Each of the robot's three wheels hangs in a foot that swivels about a vertical axis. We need the piece that joins foot to base and lets the drive shaft through. Three a year.

Heights are above the wheel's axle. The foot has a 25 mm clamping bore from 14.5 to 46. Base bearings, 25 x 37 x 7, sit at 72.5 to 79.5 and 126.5 to 133.5, and a steering sprocket, bore 25 with a 5 mm keyway, at 133.5 to 147.9. Inside runs an 8 mm shaft in two 8 x 16 x 5 bearings. A bevel pinion's hub meets the lower one's inner ring at 30, and a sprocket's hub the upper one's at 148.5.

The wheel carries up to 300 N, 31 mm off the axis, and up to 122 N along the floor, 62.5 mm below the axle. Steering torque peaks at 7.9 N m.

A hollow shaft does both jobs: bearings outside for steering, bearings inside for the drive. C45, turned and bored, with the outside ground where bearings and clamp grip.

It runs from 30 to 148.5, so it is 118.5 mm long, with a 16 mm seat, 5 mm deep, flush at each end. Between them the bore is 13 mm, which leaves a step behind each outer ring. A 28.5 mm collar fills the space from the foot's top face to the lower base bearing, so the robot's weight passes straight down into the foot.

Bending at that bearing is at most 300 N x 31 mm + 122 N x 139 mm = 26 N m. Over 1,422 mm³ that is 18 MPa. The keyseat is 3 mm deep and leaves 3 mm of wall over the bore, but only 1.5 mm where its end overlaps the upper bearing seat. That is the thinnest place.

CAD program (build123d, mm):

```python
"""Steering tube, upright. It is drawn from its lower end, z = 0, which lies 30 mm above the wheel's axle."""

from collections import namedtuple
from build123d import *

LEAD = 0.5
Bearing = namedtuple("Bearing", "bore outside width ring flange")
COLUMN_BEARING = Bearing(25, 37, 7, 28.8, 0)  # 6805
AXLE_BEARING = Bearing(10, 26, 8, 15.1, 0)  # 6000
SHAFT_BEARING = Bearing(8, 16, 5, 10.6, 0)  # 688
BEARING_GRIP = 0.01
COLUMN_SEAT, AXLE_SEAT, SHAFT_SEAT = [bearing.outside - BEARING_GRIP for bearing in (COLUMN_BEARING, AXLE_BEARING, SHAFT_BEARING)]
Chain = namedtuple("Chain", "pitch roller inner width high tooth")
BASE_CHAIN = Chain(6.35, 3.3, 3.1, 7.9, 6, 2.8)
Sprocket = namedtuple("Sprocket", "chain teeth bore hub length nose screw screw_l")
DRIVE_SPROCKET = Sprocket(BASE_CHAIN, 16, 8, 20, 10, 10.5, 4, 6)
STEER_SPROCKET = Sprocket(BASE_CHAIN, 32, 25, 42, 13, 28.5, 4, 6)  # its set screw bears on its key
Key = namedtuple("Key", "wide long deep top")
STEER_KEY = Key(5, 10, 3, 14.8)
KEY_GRIP = 0.02
PLATE_T = 8
CHASSIS_Z = 188
CHASSIS_TOP = CHASSIS_Z + PLATE_T
STEER_CHAIN_Z, DRIVE_CHAIN_Z = 209, 221
HUB_L = 61
COLUMN_SHOULDER = 28.5
WHEEL_D = 125
AXLE_Z = WHEEL_D / 2
PINION_BACK = 30
FOOT_TOP = 46
TUBE_Z, TUBE_BORE = AXLE_Z + PINION_BACK, 13
TUBE_L = DRIVE_CHAIN_Z - DRIVE_SPROCKET.length - TUBE_Z


def turned(outline, mode=Mode.ADD):
    """Revolves a half section of (radius, z) about z. A third number chamfers that corner."""
    points = []
    for before, (r, z, *broken), after in zip(outline[-1:] + outline, outline, outline[1:] + outline[:1]):
        corner = Vector(r, z)
        points += [corner + (Vector(*other[:2]) - corner).normalized() * broken[0] for other in (before, after)] if broken else [corner]
    with BuildSketch(Plane.XZ) as section:
        Polygon(*points, align=None)
    revolve(section.sketch, Axis.Z, mode=mode)


def radial(radius, z, degrees=0):
    """A place on a round face, its z pointing outward."""
    return Rot(0, 0, degrees) * Pos(radius, 0, z) * Rot(0, 90, 0)


def keyseats(key, diameter, heights):
    """Closed seats toward +x."""
    with BuildSketch(*[Plane(radial(diameter / 2 - key.deep, z)) for z in heights]) as seats:
        SlotOverall(key.long, key.wide - KEY_GRIP)
    extrude(seats.sketch, amount=key.wide, mode=Mode.SUBTRACT)


def screw_height(sprocket):
    return (sprocket.chain.tooth / 2 + sprocket.length) / 2


TUBE_KEY_Z = STEER_CHAIN_Z - screw_height(STEER_SPROCKET) - TUBE_Z

journal, bearing, wide = COLUMN_BEARING.bore / 2, SHAFT_SEAT / 2, SHAFT_BEARING.width
spigot, shoulder = FOOT_TOP - PINION_BACK, CHASSIS_TOP - HUB_L - TUBE_Z
with BuildPart() as tube:
    turned([(bearing, 0, LEAD), (journal - 0.01, 0, LEAD), (journal - 0.01, spigot), (COLUMN_SHOULDER / 2, spigot), (COLUMN_SHOULDER / 2, shoulder), (journal, shoulder), (journal, TUBE_L, LEAD),
            (bearing, TUBE_L, LEAD), (bearing, TUBE_L - wide), (TUBE_BORE / 2, TUBE_L - wide), (TUBE_BORE / 2, wide), (bearing, wide)])
    keyseats(STEER_KEY, COLUMN_BEARING.bore, [TUBE_KEY_Z])

result = tube.part
```
